- Carries the two outlets for a gripper on a robot's elbow: a signal socket and an air fitting.
- It covers an opening of 86 × 44 mm in an aluminium housing. The opening's middle is the datum.
- Round the opening is a faced pad, 130 × 68 mm, with M5 threads at (±55, ±24) mm.
- Both outlets have an M16 × 1.5 stud, 10 mm long, and a lock nut behind, 20 mm across flats and 4 high. In front, the socket is 30 mm across and the fitting 22.
- Loads: a hand pushing a plug, a tug on a hose at 6 bar.
- Coolant mist.
- 400 needed yearly.

A flat sheet does all of this. It is laser-cut from mild steel S235, tumbled to take off the burrs, and painted. No bending or drilling is needed.

Thickness comes from the studs. Their 10 mm must pass the sheet and a 4 mm nut, so 4 mm of steel leaves 2 mm to spare and is stiff enough for a tug across an 86 mm opening.

The plate measures 124 × 62 mm, 3 mm inside the pad all round. It overlaps the opening by 19 mm at the ends and 9 mm above and below, which is enough for liquid gasket and four 5.5 mm screw holes.

The outlets' holes are 16.5 mm, at (25, 4) and (−23, −8). They are 49 mm apart, so a hand can turn either fitting. Each nut, 23 mm over its corners, stays inside the opening.

The model, in CadQuery:

```python
"""User plate. Its back lies on the pad at x = 233, and its front faces +x. The datum, the opening's middle, is at y = 85, z = 16."""

import cadquery as cq

CLEAR = {3: 3.4, 4: 4.5, 5: 5.5, 6: 6.6, 8: 9, 10: 11, 12: 13.5, 16: 17.5, 20: 22}                   # ISO 273 medium

CHIN_X = 229
SHEET_T = 4
BULKHEAD = 16                                   # thread of the air fittings and of the user socket
USER_X = CHIN_X + 4
USER_HOLES = [(y, z) for y in (30, 140) for z in (-8, 40)]
USER_SOCKET, USER_AIR = (110, 20), (62, 8)

result = (
    cq.Workplane("YZ", origin=(USER_X, 0, 0))
    .moveTo(85, 16)
    .rect(147 - 23, 47 + 15)
    .extrude(SHEET_T)
    .edges("|X")
    .fillet(4)
    .faces(">X")
    .workplane(origin=(0, 0, 0))
    .pushPoints(USER_HOLES)
    .hole(CLEAR[5])
    .pushPoints([USER_SOCKET, USER_AIR])
    .hole(BULKHEAD + 0.5)
)
```
